- Joins a traction motor to its reducer and carries the rotor's fixed bearing.
- Datum: the reducer's end face, z toward the motor.
- Reducer: 89 mm bore, 3.5 mm deep, in which planet pin heads turn up to z = -2.3, within 64 mm diameter; four M4 threads on a 98 mm circle from 0°; 4 mm dowel on 99 mm at 45°, standing out 6 mm.
- Motor housing: starts at z = 14, 86 mm bore, 108 mm outside; four M4 threads on 98 mm from 15°.
- Rotor shaft: 20 mm, with a collar at z = 22. Bearing 20 × 42 × 12 mm against that collar. A wave washer at the rotor's far bearing pushes it toward the reducer with 60 N.
- Winding: from z = 19, inside diameter 54 mm.
- Reducer grease must not reach the motor.
- Screws from the motor's far end pass through to the reducer.
- Load: about 4 kg of overhung motor and 5.2 Nm peak. 300 a year.

Everything here is round and lightly loaded, so it is turned from 6061 and painted black. The bearing seat, seal seat and housing spigot come from one chucking, which keeps the rotor central in the stator.

A spigot 3 mm long enters the reducer's 3.5 mm bore, so the flat faces close. Another enters the housing. The bearing's shoulder is at z = 10, and with the shaft's collar it stops the rotor toward the reducer; the wave washer's 60 N keeps it there. The bearing's seat alone would not: its 0.015 mm of grip is gone once aluminium and steel are some 30 K warmer. The boss round the bearing is 50 mm across and passes inside the winding with 2 mm to spare per side.

A 20 × 30 × 5 mm shaft seal sits in front of the bearing, toward the grease. Both flat faces get a film of flange sealant, as grease could otherwise creep past the seal by way of the screw holes.

Two sets of four holes share the 98 mm circle, 15° apart. Plain holes pass the long motor screws. The housing's own screws go in from the reducer side, with heads sunk 4.5 mm because the reducer's face covers them.

CAD program (build123d, mm):

```python
"""Front shield. The reducer's end face, the brief's z = 0, lies at z = 42 here; z points toward the motor."""

import math
from collections import namedtuple
from build123d import *

SLIP = 0.04  # play of a spigot, off the shaft
SNUG = 0.015  # interference of a small bearing's outer ring
LEAD_IN = 0.3  # chamfer at the mouth of a reamed hole
POINT = 140  # drill point
PITCH = {3: 0.5, 4: 0.7, 5: 0.8, 6: 1.0, 8: 1.25}
CLEARANCE = {3: 3.4, 4: 4.5, 5: 5.5, 6: 6.6, 8: 9.0}
COUNTERBORE = {4: 8.0, 5: 9.5, 6: 11.0, 8: 14.5}
SUNK_HEAD = {4: (8.96, 2.5), 5: (11.2, 3), 6: (13.44, 4)}  # ISO 10642: head, key
Holes = namedtuple("Holes", "kind d at z way depth through head pitch edge", defaults=(False, 0, None, 0))


def polar(radius, angle):
    return radius * math.cos(math.radians(angle)), radius * math.sin(math.radians(angle))


def bolt_circle(diameter, count, start=0, centre=(0, 0)):
    spots = [polar(diameter / 2, start + 360 * k / count) for k in range(count)]
    return [(centre[0] + x, centre[1] + y) for x, y in spots]


def core_d(holes):
    return round(holes.d - (holes.pitch or PITCH[holes.d]) + 0.01, 1)


def core_depth(holes):
    """How deep the drill goes under a blind thread or reamed hole."""
    return holes.depth + (3 * (holes.pitch or PITCH[holes.d]) if holes.kind == "tapped" else 1)


CASE_PILOT_D = 89
CASE_END = 42
CASE_PCD = 99
SHIELD_DOWEL = [polar(CASE_PCD / 2, 45)]
MOTOR_PCD = 98
MOTOR_SCREWS = bolt_circle(MOTOR_PCD, 4)  # from the rear face through the whole motor, which comes off as one
SHIELD_D = 112
MOTOR_X = 56
STATOR_D = 86
FRONT_BEARING_X = 52
MOTOR_SEAL_X = 46.5
TIE_SCREWS, TIE_HEAD = bolt_circle(MOTOR_PCD, 4, 15), 4.5
FRONT_SHIELD = [(80, CASE_END - 3, 0.3), (CASE_PILOT_D - SLIP, CASE_END - 3, 0.5), (CASE_PILOT_D - SLIP, CASE_END), (SHIELD_D, CASE_END, 0.5),
                (SHIELD_D, MOTOR_X, 1), (STATOR_D - SLIP, MOTOR_X), (STATOR_D - SLIP, MOTOR_X + 3, 0.5), (50, MOTOR_X + 3),
                (50, FRONT_BEARING_X + 12, 0.5), (42 - SNUG, FRONT_BEARING_X + 12, 0.5), (42 - SNUG, FRONT_BEARING_X),
                (30, FRONT_BEARING_X, 0.3), (30, MOTOR_SEAL_X), (26, MOTOR_SEAL_X), (26, CASE_END, 0.3), (80, CASE_END)]
FRONT_SHIELD_HOLES = [Holes("drilled", CLEARANCE[4], MOTOR_SCREWS, CASE_END, 1, MOTOR_X - CASE_END, True),
                      Holes("counterbored", 4, TIE_SCREWS, CASE_END, 1, MOTOR_X - CASE_END, True, TIE_HEAD),
                      Holes("reamed", 4 + SLIP, SHIELD_DOWEL, CASE_END, 1, 6.5)]


def half_section(section):
    with BuildSketch(Plane.XZ) as sketch:
        Polygon(*[(d / 2, z) for d, z, *_ in section], align=None)
        for d, z, edge in (point for point in section if len(point) == 3):
            corner = sketch.vertices().sort_by_distance((d / 2, z))[0]
            if edge > 0:
                chamfer(corner, edge)
            else:
                fillet(corner, -edge)
    return sketch.sketch


def hole_cutter(holes):
    """One hole of a pattern, from z = 0 downward; a thread is plain, at its major diameter."""
    d, depth = holes.d, holes.depth
    if holes.kind == "counterbored":
        wall = [(COUNTERBORE[d], 0), (COUNTERBORE[d], -holes.head), (CLEARANCE[d], -holes.head), (CLEARANCE[d], -depth)]
    elif holes.kind == "countersunk":
        wall = [(SUNK_HEAD[d][0], 0), (CLEARANCE[d], (CLEARANCE[d] - SUNK_HEAD[d][0]) / 2), (CLEARANCE[d], -depth)]
    elif holes.kind in ("reamed", "bored"):
        wall = [(d + 2 * LEAD_IN, 0), (d, -LEAD_IN), (d, -depth)]
    else:
        wall = [(d, 0), (d, -depth)]
    if holes.edge:
        wall[:1] = [(wall[0][0] + 2 * holes.edge, 0), (wall[0][0], -holes.edge)]
    floor = -depth
    if holes.kind in ("tapped", "reamed") and not holes.through:
        core = core_d(holes) if holes.kind == "tapped" else round(d - 0.2, 1)
        wall += [(core, -depth), (core, -core_depth(holes))]
        floor = -core_depth(holes) - core / 2 / math.tan(math.radians(POINT / 2))
    with BuildPart() as cutter:
        revolve(half_section([(0, 0), *wall, (0, floor)]), Axis.Z)
    return cutter.part


def drill(patterns, frame=Location()):
    """Cuts hole patterns in the part that is being built."""
    for holes in patterns:
        cutter = hole_cutter(holes)
        with Locations(*[frame * Pos(x, y, holes.z) * Rot(0 if holes.way < 0 else 180, 0, 0) for x, y in holes.at]):
            add(cutter, mode=Mode.SUBTRACT)


with BuildPart() as shield:
    revolve(half_section(FRONT_SHIELD), Axis.Z)
    drill(FRONT_SHIELD_HOLES)

result = shield.part
```
